Each pole of a two-pole breaker has a swinging handle that works its contacts through a link. Sizes are in mm from the axle; z runs across from the pole's centre, and angles run counter-clockwise from the grip, seen from +z.

- Axle: steel pin, 2 diameter
- Link: bore 1.9, z −1.1 to 2.2, 7.2 out at 147°; pushes with 9.3 N
- Return spring: 4.6 inside, under 6 outside, z 3.1 to 5.9; one leg leaves past the link
- Housing: round recess 10.1 across and 10.6 wide; at both ends of the swing its window stops 2 from the grip's centreline
- Tie over both grips: channel 4.4 wide, rounded about a line 10.2 out; windows 3.6 wide, 8.75 to 10 out
- Loose dowel 2 x 14 reaching into both grips, 10.2 out; poles 17.5 apart
- Finger: 30 N on the pair
- Insulating; 2,000,000 a year

The handle is a drum with a grip on one side and a crank on the other. A round drum, 9.6 mm across, keeps about 0.25 mm to its recess at every angle.

The crank pin is the most loaded place. It is 1.8 mm thick, and 9.3 N acts 1.7 mm from its root: 9.3 × 1.7 / (π × 1.8³ / 32) = 28 MPa. Glass-filled PA6 carries that, and the V0 grade suits a part beside live metal. The 4 mm neck fits the window's stops and sees only about 3 MPa at 15 N.

A 7.4 mm bore round a 3.9 mm hub houses the spring and leaves the drum's wall about 1.1 mm thick. The grip is bored from both ends, and the 2.4 mm web left between keeps the dowel captive. Barbs 0.4 mm proud hold the tie.

It is injection moulded along the axle and parted at the crank's face, so every bore pulls straight out. So does the shallow field in the drum's rim, because it runs out through both ends of the drum, at z ±5.1. Stopped at ±3.8, even with a straight floor, it would catch the steel that forms it by about 0.07 mm on one side and 0.09 mm on the other. Its floor tapers with the drum, 0.6° each way from the parting, so the field is 0.12 mm deep throughout and leaves about 0.9 mm of wall at the drum's ends.

CAD program (CadQuery, mm):

```python
"""Handle. The grip points to +y and angles run from +x, so the crank's 147 degrees from the grip are 237 here."""

import cadquery as cq
from math import cos, radians, sin


def polar(length, angle):
    return (length * cos(radians(angle)), length * sin(radians(angle)))


DRAFT = 0.6
PLAY = 0.2
PIN_PLAY = 0.1
WINDOW_W = 5.3
PIN_D = 2
LEAN = 35
DRUM_D, DRUM_BORE, DRUM_W, HUB_D, FIELD_W, FIELD_DEPTH = 9.6, 7.4, WINDOW_W - PLAY, 3.9, WINDOW_W, 0.12
NECK, GRIP_AT, GRIP_D, GRIP_FOOT, GRIP_W, GRIP_HOLE = 4, 10.2, 4.4, 7.8, 6.75, 2.2
WEB, GRIP_WEB = (-3.4, -1.2), 1.2  # the tie pin lies captive between the grips' webs
BARB_W = (-1.7, 1.7)
BARB_V = (8.8, 10)
BARB = 0.4
CRANK_R = 7.2
CRANK_ANGLE = 202
CRANK_PIN = 1.8
LINK_W = (-1.1, 1.8, 2.2, 3)  # face, tail, cap, back
LINK_D = 3.7


def level(w):
    """A workplane across the handle's axis at height w."""
    return cq.Workplane("XY", origin=(0, 0, w))


def disc(d, start, end, draft=0, at=(0, 0)):
    """A round bar from start to end; with draft it narrows on the way."""
    return level(start).moveTo(*at).circle(d / 2).extrude(end - start, taper=draft)


def arch(width, foot, start, end, draft):
    """The grip: round on top, straight below."""
    return (
        level(start)
        .moveTo(-width / 2, GRIP_AT)
        .lineTo(-width / 2, foot)
        .lineTo(width / 2, foot)
        .lineTo(width / 2, GRIP_AT)
        .threePointArc((0, GRIP_AT + width / 2), (-width / 2, GRIP_AT))
        .close()
        .extrude(end - start, taper=draft)
    )


bearing, parting = CRANK_ANGLE + LEAN, WEB[1]
crank = polar(CRANK_R, bearing)

handle = cq.Workplane("XY")
for side, web in zip((-1, 1), WEB):
    neck = (
        level(parting)
        .center(0, (GRIP_FOOT + 1) / 2)
        .rect(NECK, GRIP_FOOT + 1)
        .extrude(side * DRUM_W - parting, taper=DRAFT)
    )
    handle = (
        handle.union(disc(DRUM_D, parting, side * DRUM_W, DRAFT))
        .union(neck)
        .union(arch(GRIP_D, GRIP_FOOT, parting, side * GRIP_W, DRAFT))
        .cut(disc(GRIP_HOLE, side * GRIP_W, side * GRIP_WEB, DRAFT, (0, GRIP_AT)))
        .cut(disc(DRUM_BORE, side * DRUM_W, web, DRAFT))
        .union(disc(HUB_D, web, side * DRUM_W, DRAFT))
    )

# the field runs out through both ends of the drum and has its draft, so that the mould can open
field = (
    level(-FIELD_W)
    .polyline([(0, 0), polar(9, 125), polar(9, 180)])
    .close()
    .extrude(2 * FIELD_W)
    .cut(disc(DRUM_D - 2 * FIELD_DEPTH, parting, -FIELD_W - 1, DRAFT))
    .cut(disc(DRUM_D - 2 * FIELD_DEPTH, parting, FIELD_W + 1, DRAFT))
)
handle = handle.cut(field)

# way out for the spring's leg; then the crank and its pin
way_out = (
    level(DRUM_W)
    .polyline([polar(r, bearing + a) for r, a in ((3, -25), (6, -25), (6, 40), (3, 40))])
    .close()
    .extrude(LINK_W[2] - DRUM_W, taper=DRAFT)
)
arm = (
    level(WEB[0])
    .center(*polar(CRANK_R * 0.8, bearing))
    .slot2D(CRANK_R * 0.4 + LINK_D, LINK_D, bearing)
    .extrude(WEB[1] - WEB[0])
)
handle = (
    handle.cut(way_out)
    .union(arm)
    .union(disc(CRANK_PIN, parting, LINK_W[2] - PIN_PLAY / 2, at=crank))
)

for side in (-1, 1):
    handle = handle.cut(disc(PIN_D + 0.1, parting, side * DRUM_W, -DRAFT))

for side in (-1, 1):  # barbs for the tie
    barb = [(1.5, BARB_V[0]), (GRIP_D / 2 + BARB, BARB_V[0]), (GRIP_D / 2 + BARB, BARB_V[0] + 0.4), (2, BARB_V[1])]
    handle = handle.union(
        level(BARB_W[0])
        .polyline([(side * u, v) for u, v in barb])
        .close()
        .extrude(BARB_W[1] - BARB_W[0])
    )

result = handle
```
